- Connects the piston of an air gripper to the yoke that moves its jaws. Pull 320 N, push 355 N. Heights are from the piston end.
- Piston: Ø7.94 socket, 4.4 mm deep, sealed against the rod by a 6 × 1 O-ring. A #8-32 screw enters 6.4 mm.
- Yoke: rests at 23.4 mm on the floor of a keyway 6.4 mm wide and 1.6 mm deep. A #10-32 screw enters 6.45 mm.
- The rod must not turn in the yoke.
- Between them it slides 3.6 mm in a Ø7.94 bronze bush and through a quad ring.
- Bush and quad ring are slipped on from the yoke end. The ring's lips then stand at Ø7.24 and must not be cut.
- No air may leak through the rod. 300 a year.

The seal needs a smooth surface that resists rust, so the rod is stainless 420, turned and then ground to Ø7.88.

The yoke end is the delicate one, because milled edges there have to pass the seal. It is turned down to Ø7 first, smaller than the lips' 7.24 mm, and two flats 6.36 mm apart make the tongue for the keyway. Behind it a 20° cone opens the lips gently to full size.

At the piston end a groove, Ø6.4 × 1.4, holds the O-ring inside the socket. It leaves 1.1 mm of wall round the #8-32 thread.

Both tapped holes are blind and drilled 9.6 mm deep. With their drill points, 2.8 mm of solid metal remains between them, so air has no way through.

The part in FreeCAD (millimetres):

```python
"""Rod."""

import FreeCAD as App
import Part
from FreeCAD import Vector
from math import radians, tan

IN = 25.4
EDGE = 0.3  # broken edges
FIT = 0.04  # clearance of a slip fit, off the shaft
DRILL_POINT = 140
# threads: d, core
NO10 = (0.190 * IN, 4.05)  # #10-32 UNF
NO8 = (0.164 * IN, 3.45)  # #8-32 UNC
MOUTH = 0.2  # countersink of tapped and drilled holes
STROKE = 3.6  # until a rubber bumper on the piston meets the bronze bush
YOKE_TOP = 55
YOKE_H = 14.2
TONGUE_W, TONGUE_H = 6.4, 1.6  # keys the rod to the yoke
TONGUE_D, TONGUE_EDGE, ROD_LEAD = 7, 0.2, 20  # the tongue passes inside the rod seal's lips, and a cone of this flank opens them
PISTON_H = 11.5
SOCKET_DEPTH = 4.4
ROD_D, ROD_PLAY = 5 / 16 * IN, 0.06  # the bush closes by up to 0.03 as it is pressed in
ROD_GROOVE_D, ROD_GROOVE_W, ROD_GROOVE_Z = 6.4, 1.4, 1.4
ROD_TAP, ROD_DRILL = 7.8, 9.6
BUMPER_T = 1.5
GLAND_Z = 29.5
GUIDE_FLANGE_T = 1
PISTON_Z = GLAND_Z - GUIDE_FLANGE_T - BUMPER_T - STROKE - PISTON_H
YOKE_Z = YOKE_TOP - YOKE_H
ROD_Z = PISTON_Z + PISTON_H - SOCKET_DEPTH
ROD_L = YOKE_Z + TONGUE_H - ROD_Z
TONGUE_L = TONGUE_H + EDGE
DOWN = Vector(0, 0, -1)


def point_length(d):
    return d / 2 / tan(radians(DRILL_POINT / 2))


def cone_length(step, flank):
    """Length of a seal's lead-in that narrows by step on the radius."""
    return step / tan(radians(flank))


def countersink(d, size=MOUTH):
    return Part.makeCone(d / 2 + size, d / 2, size, Vector(0, 0, 0), DOWN)


def drilled(d, depth):
    hole = Part.makeCylinder(d / 2, depth, Vector(0, 0, 0), DOWN)
    point = Part.makeCone(d / 2, 0, point_length(d), Vector(0, 0, -depth), DOWN)
    return hole.fuse(point)


def tapped(thread, full, depth):
    """A blind hole with its full thread and its drilled depth."""
    d, core = thread
    hole = drilled(core, depth)
    return hole.multiFuse([Part.makeCylinder(d / 2, full, Vector(0, 0, 0), DOWN), countersink(d)]).removeSplitter()


r, root, neck = (ROD_D - ROD_PLAY) / 2, ROD_GROOVE_D / 2, TONGUE_D / 2
profile = [(0, 0), (r - EDGE, 0), (r, EDGE), (r, ROD_GROOVE_Z), (root, ROD_GROOVE_Z), (root, ROD_GROOVE_Z + ROD_GROOVE_W),
           (r, ROD_GROOVE_Z + ROD_GROOVE_W), (r, ROD_L - TONGUE_L - cone_length(r - neck, ROD_LEAD)), (neck, ROD_L - TONGUE_L),
           (neck, ROD_L - TONGUE_EDGE), (neck - TONGUE_EDGE, ROD_L), (0, ROD_L)]
outline = Part.makePolygon([Vector(x, 0, z) for x, z in profile + profile[:1]])
rod = Part.Face(outline).revolve(Vector(0, 0, 0), Vector(0, 0, 1), 360)

rod = rod.cut(tapped(NO8, ROD_TAP, ROD_DRILL).rotated(Vector(0, 0, 0), Vector(1, 0, 0), 180))
rod = rod.cut(tapped(NO10, ROD_TAP, ROD_DRILL).translated(Vector(0, 0, ROD_L)))
flat = (TONGUE_W - FIT) / 2
for x in (-flat - ROD_D, flat):
    rod = rod.cut(Part.makeBox(ROD_D, ROD_D, TONGUE_L, Vector(x, -ROD_D / 2, ROD_L - TONGUE_L)))

result = rod.removeSplitter()
Part.show(result)
```
